Two drives in a humanoid's belly bow and tilt its torso through push rods. Please design the arm that goes on each drive's output.

Datum: the output's face and axis. The output has a 24 mm pilot, 2 mm high, two 5 mm dowels standing 5 mm proud on a 40 mm circle, in line with the arm, and six M5 threads on the same circle. The flange is 52 mm across. The rod's ball stud has an M8 thread 8 mm long and must stand 50 mm from the axis, parallel to it. Its ball centre is 12 mm above the face that it screws into.

The drive peaks at 107 N m. At full bow the rod stands 45° off square to the arm, so its force reaches 107 / (0.05 × cos 45°) = 3.0 kN. It works indoors under a cover. We need 60 a year.

The ball stands off the arm, so the rod twists and bends it sideways as well as turning it. That decides the thickness.

8 mm gives the stud its full thread. The ball is then 16 mm from the arm's middle plane. At full bow the 3.0 kN splits into 2.1 kN along the arm and 2.1 kN across it, each with a moment of 34 N m. Beside the stud the arm is 24 mm wide: about 134 MPa in bending and 84 MPa in twist, some 200 MPa combined. 7075-T6 yields near 500 MPa.

The outline is a 54 mm disc over the flange, drawn in by straight flanks to a 20 mm end round the stud, so it widens toward the hub. The pilot bore centres it and the dowels take the torque. The M5 heads are sunk 5 mm, flush with the face. It is milled from plate, tumbled and anodised.

The part in build123d (millimetres):

```python
"""Waist crank."""

import math
from collections import namedtuple
from dataclasses import dataclass, replace
from build123d import *

LEFT = Vector(1, 0, 0)
BACK = Vector(0, 1, 0)
CLEARANCE = {2: 2.4, 3: 3.4, 4: 4.5, 5: 5.5, 6: 6.6, 8: 9}
COUNTERBORE = {3: 6.2, 4: 7.6, 5: 9.2, 6: 11}
LEAD_IN = 0.3
GRIP = 0.02
THROUGH = 600
Clutch = namedtuple("Clutch", "seat groove clip star_d star bore outside free springs fitted newtons")
SMALL_CLUTCH, MEDIUM_CLUTCH = Clutch(17, 16.2, 1, 37, 1, 17.3, 27.7, 1, 2, 1, 80), Clutch(20, 19, 1.2, 40, 1.5, 20.4, 31.7, 1.1, 3, 1.4, 81)


@dataclass(frozen=True)
class Drive:
    """A joint drive. z = 0 is its output face and the body lies below."""
    d: int
    circle: int  # bolt circle of the housing
    screw: int
    count: int
    out_screw: int
    out_circle: int
    dowel: int  # two on the output's bolt circle
    rear_screw: int
    flange: int
    flange_height: int  # 0: the output bearing's inner ring is the flange
    spigot: int  # on the output bearing; it locates the link that carries the drive
    track: int  # where the output bearing's rollers run
    pilot: int  # on the output flange and on the cover
    plate: int  # thickness of the link that carries the drive
    roller_width: int
    reducer_width: int
    stator: int
    head: float  # the winding stands out of the stack by this much at each end
    stack: int
    rotor: int
    hub: int
    shaft: int
    tube: int
    race_z: int  # front of the motor's front bearing, from the housing's face
    housing_length: int
    leads: float
    plug: tuple  # width, height, and the length of its socket
    edge: float  # chamfer of the cover
    clutch: Clutch = None
    rear_count: int = 4
    variant: str = ""
    own: tuple = ()  # the pieces in which the variant differs from the plain drive of its size

    race = property(lambda self: self.shaft + 9)  # 6802 and 6803
    bearing = property(lambda self: {15: "6802", 17: "6803"}[self.shaft])
    roller_z = property(lambda self: -self.plate - 1)
    reducer_z = property(lambda self: self.roller_z - self.roller_width)
    housing_z = property(lambda self: self.reducer_z - self.reducer_width)
    shield_z = property(lambda self: self.housing_z - self.housing_length)
    length = property(lambda self: SHIELD_FLANGE + COVER_LENGTH - self.shield_z)
    inner_width = property(lambda self: -self.reducer_z - self.flange_height)
    out_thread = property(lambda self: min(self.inner_width, 14))
    dowels = property(lambda self: mirrored([(self.out_circle / 2, 0)]))
    dowel_length = property(lambda self: 12 if self.d == SMALL.d else DOWEL_LENGTH)
    stator_depth = property(lambda self: HOUSING_WALL + HEAD_GAP + self.head)
    motor_end = property(lambda self: self.housing_length - self.stator_depth - self.stack - self.head)  # from the end shield's face
    rotor_z = property(lambda self: -self.stator_depth - (self is LARGE))
    rear_screws = property(lambda self: ring(self.circle, self.rear_count))
    rear_sunk = property(lambda self: self.rear_screw * (2 if self is YAW else 1))
    port = property(lambda self: self.stator / 2 - 2)
    port_z = property(lambda self: -SHIELD_LENGTH - BOARD - self.plug[1] / 2)
    board = property(lambda self: self.stator - 2)
    board_screws = property(lambda self: [(0, way * (self.stator / 2 - 4.5)) for way in (1, -1)])
    leads_at = property(lambda self: polar((self.stator - self.leads) / 2 - HEAD_INSET, LEAD_ANGLE))

    def piece(self, name):
        return f"{name} {self.d}" + f" {self.variant}" * (name in self.own)


SMALL = Drive(d=68, circle=60, screw=3, count=6, out_screw=4, out_circle=30, dowel=4, rear_screw=3, flange=40, flange_height=0, spigot=52, track=42, pilot=18, plate=6,
              roller_width=3, reducer_width=15, stator=50, head=4.5, stack=13, rotor=30, hub=22, shaft=15, tube=10, race_z=4, housing_length=29, leads=3.5,
              plug=(15, 7, 7), edge=0.5, clutch=SMALL_CLUTCH)
MEDIUM = Drive(d=84, circle=74, screw=4, count=6, out_screw=5, out_circle=40, dowel=5, rear_screw=4, flange=52, flange_height=5, spigot=64, track=58, pilot=24, plate=7,
               roller_width=8, reducer_width=15, stator=64, head=4.5, stack=13, rotor=40, hub=28, shaft=17, tube=12, race_z=4, housing_length=25, leads=3.5,
               plug=SMALL.plug, edge=2, clutch=MEDIUM_CLUTCH)
LARGE = Drive(d=104, circle=93, screw=5, count=8, out_screw=5, out_circle=54, dowel=6, rear_screw=4, flange=66, flange_height=0, spigot=80, track=68, pilot=30, plate=8,
              roller_width=5, reducer_width=24, stator=82, head=5.5, stack=25, rotor=58, hub=24, shaft=17, tube=6, race_z=-1, housing_length=35, leads=6,
              plug=(21, 8.5, 10), edge=2.5)
YAW = replace(MEDIUM, flange_height=0, spigot=85, track=74, plate=4, roller_width=12, edge=4, rear_count=6, variant="yaw",
              own=("Housing", "End shield", "Drive cover", "Cable tube", "Roller ring outer", "Roller ring inner", "Strain wave ring", "Strain wave output", "Strain wave input"))
HOUSING_WALL = 1
HEAD_GAP = 0.5
HEAD_INSET = 2
SHIELD_FLANGE = 2
SHIELD_LENGTH = 8
COVER_LENGTH = 15
BOARD = 1.6
LEAD_ANGLE = 135
DOWEL_LENGTH = 16
DOWEL_PROUD = 5
BallEnd = namedtuple("BallEnd", "ball neck collar eye width stud thread screwed rod reach")
WAIST_END = BallEnd(18, 9.5, 14, 26, 7.5, 12, 8, 8, 8, 34)
WAIST_LEVER = 50
WAIST_CRANK = 8


def polar(radius, angle, centre=(0, 0)):
    return (centre[0] + radius * math.cos(math.radians(angle)), centre[1] + radius * math.sin(math.radians(angle)))


def ring(diameter, count):
    """A bolt circle that is symmetric about both of its axes."""
    return [polar(diameter / 2, (k + 0.5) * 360 / count) for k in range(count)]


def mirrored(points):
    """The whole outline from its right half."""
    return [*points, *((-p[0], *p[1:]) for p in reversed(points) if p[0])]


def outline(plane, *points):
    """A polygon; a third number rounds that corner."""
    with BuildSketch(plane) as sketch:
        area = sum(a[0] * b[1] - a[1] * b[0] for a, b in zip(points, points[1:] + points[:1]))
        Polygon(*[p[:2] for p in points][:: 1 if area > 0 else -1], align=None)
        for x, y, radius in (p for p in points if len(p) == 3):
            fillet(sketch.vertices().sort_by_distance((x, y, 0))[0], radius)
    return sketch.sketch


def discs(plane, diameter, points=((0, 0),)):
    with BuildSketch(plane) as sketch:
        with Locations(*points):
            Circle(diameter / 2)
    return sketch.sketch


def lobes(plane, *circles):
    """The outline that a belt takes counter-clockwise round circles (u, v, radius); a negative radius is a hollow, 0 a corner."""
    runs = []
    for a, b in zip(circles, circles[1:] + circles[:1]):
        normal = math.degrees(math.atan2(b[1] - a[1], b[0] - a[0]) - math.acos((a[2] - b[2]) / math.dist(a[:2], b[:2])))
        runs.append((polar(a[2], normal, a), polar(b[2], normal, b), normal))
    with BuildSketch(plane) as sketch:
        with BuildLine():
            for before, after, circle in zip(runs[-1:] + runs, runs, circles):
                if circle[2]:
                    turn = (after[2] - before[2]) % math.copysign(360, circle[2])
                    ThreePointArc(before[1], polar(circle[2], before[2] + turn / 2, circle), after[0])
                Line(*after[:2])
        make_face()
    face = sketch.sketch.face()
    return face if face.normal_at().dot(plane.z_dir) > 0 else -face


def cut(sketch, depth=None):
    """Takes a sketch out of the part being built: to a depth along its normal, or right through."""
    extrude(sketch, amount=depth or THROUGH, both=depth is None, mode=Mode.SUBTRACT)


def holes(plane, points, diameter, depth):
    """Holes into the face that the plane lies on. Tapped holes have their major diameter."""
    with Locations(*[plane.location * Pos(*p) for p in points]):
        Cylinder(diameter / 2, depth, align=(Align.CENTER, Align.CENTER, Align.MAX), mode=Mode.SUBTRACT)


def screw_holes(plane, points, size, depth, sunk=0):
    holes(plane, points, CLEARANCE[size], depth)
    if sunk:
        holes(plane, points, COUNTERBORE[size], sunk)


def seat(plane, diameter, depth, centre=(0, 0)):
    """An H7 bore with its lead-in, into the face that the plane lies on."""
    place, r = plane.location * Pos(*centre), diameter / 2
    half = outline(Plane(place * Plane.XZ.location), (0, 0), (r + LEAD_IN, 0), (r, -LEAD_IN), (r, -depth), (0, -depth))
    revolve(half, Axis(place.position, plane.z_dir), mode=Mode.SUBTRACT)


def facing(origin, normal, x_dir=None):
    return Plane(origin, x_dir=x_dir or (BACK if abs(normal[0]) > 0.9 else LEFT), z_dir=normal)


def beyond(plane, thickness):
    return Plane(plane.origin - plane.z_dir * thickness, plane.x_dir, -plane.z_dir)


def take_output(plane, m, thickness, sunk=0, pilot=0):
    """pilot: the depth of a blind seat."""
    seat(plane, m.pilot, pilot or thickness)
    holes(plane, m.dowels, m.dowel + GRIP, DOWEL_PROUD + 0.5 if pilot else thickness)
    screw_holes(beyond(plane, thickness), ring(m.out_circle, m.count), m.out_screw, thickness, sunk)


m = MEDIUM
lever = WAIST_LEVER
thread = WAIST_END.thread
thickness = WAIST_CRANK
sunk = 5

with BuildPart() as part:
    extrude(lobes(Plane.XY, (0, 0, m.flange / 2 + 1), (lever, 0, thread + 2)), thickness)
    take_output(facing((0, 0, 0), (0, 0, -1)), m, thickness, sunk)
    cut(discs(Plane.XY, thread, [(lever, 0)]))

result = part.part
```
